A nurse robot carries its oxygen set in the upper half of its hollow legs and its battery in the lower half. This part separates the two and carries the oxygen set. One is needed a year.

Datum: the middle of the front wall's inner face; x runs sideways, y backward.

- The leg box is 266 mm wide and 112 mm deep inside, with white ABS walls at the front and both sides. The rear is a removable cover. An upright slot, 16 mm wide, in the middle of the front wall runs on past the part, above and below it.
- A 20 x 20 x 2 mm angle post stands in each corner. The part is lowered past all four; separate pieces then fill their hollows.
- A 20 mm conduit passes through at (36, 13) and is sealed there.
- A valve is held by M3 screws at (-97, 51) and (-63, 51), a flow sensor by M3 screws at (-128, 65) and (-104, 65), with nuts below.
- Cylinder, fittings and a waste bin weigh about 1 kg together.

The part has to close the box and still pass four posts on its way down. I cut it from 4 mm ABS sheet on the laser, so that it can be solvent-cemented to the ABS walls and leave no gap along them. At the front wall's slot, an edge that ended at the wall's inner face would leave an opening of 16 x 4 mm between the oxygen's half and the battery's. So the front edge has a tongue, 15.8 mm wide and 4 mm long, which fills the slot out to the wall's outer face. The 0.1 mm on each side of it must be closed with cement before any oxygen goes in.

The wall is closed above the slot, so the shelf can't go down level: it measures 95.5 mm from the tongue's tip to the rear notches, and there are only 92 mm between the front wall and the rear posts. With the rear cover off and the front edge tilted up by 25 degrees, it takes 88 mm. It swings level once the tongue is below the slot's upper end.

The outline fills the box, 266 x 112 mm, with a 20.5 mm square notch at each corner. That leaves 0.5 mm past the end of each leg of a post. The conduit's hole is 20.2 mm, close enough for cement to seal it. The four screw holes are 3.2 mm.

Even if I ignore the cemented front edge and put the whole 10 N in the middle of the 266 mm span, the moment is 665 N mm. Over 112 mm of 4 mm sheet that is about 2 MPa, so the shelf needs no ribs.

The model, in FreeCAD:

```python
"""Shelf. With its tongue, its four corners and the conduit cemented in, it parts the oxygen from the battery.
y = 0 is the front wall's outer face, 4 mm in front of the brief's datum; z = 0 is the shelf's underside"""

import FreeCAD as App
import Part
from FreeCAD import Vector

SHEET = 4
ANGLE = 20
CLEAR = 3.2
LEG_W = 274
LEG_D = 120
LEG_IN = LEG_W / 2 - SHEET
SLOT_W = 16
SHELF_NOTCH = ANGLE + 0.5
RISER_AT = (36, 17)
CONDUIT_D = 20
VALVE_AT = (-80, 55)
VALVE_PITCH = 34
FLOW_AT = (-116, 69)
FLOW_PITCH = 24


def rectangle(x0, x1, y0, y1):
    return Part.makeBox(x1 - x0, y1 - y0, SHEET, Vector(x0, y0, 0))


def circles(points, d):
    return [Part.makeCylinder(d / 2, SHEET + 2, Vector(x, y, -1)) for x, y in points]


VALVE_SCREWS = [(VALVE_AT[0] + s * VALVE_PITCH / 2, VALVE_AT[1]) for s in (-1, 1)]
FLOW_SCREWS = [(FLOW_AT[0] + s * FLOW_PITCH / 2, FLOW_AT[1]) for s in (-1, 1)]

shelf = rectangle(-LEG_IN, LEG_IN, SHEET + SHELF_NOTCH, LEG_D - SHEET - SHELF_NOTCH)
shelf = shelf.multiFuse([
    rectangle(SHELF_NOTCH - LEG_IN, LEG_IN - SHELF_NOTCH, SHEET, LEG_D - SHEET),
    rectangle(0.1 - SLOT_W / 2, SLOT_W / 2 - 0.1, 0, 2 * SHEET),  # the tongue fills the front wall's slot
]).removeSplitter()
shelf = shelf.cut(circles([RISER_AT], CONDUIT_D + 0.2) + circles(VALVE_SCREWS + FLOW_SCREWS, CLEAR))

result = shelf
Part.show(result)
```
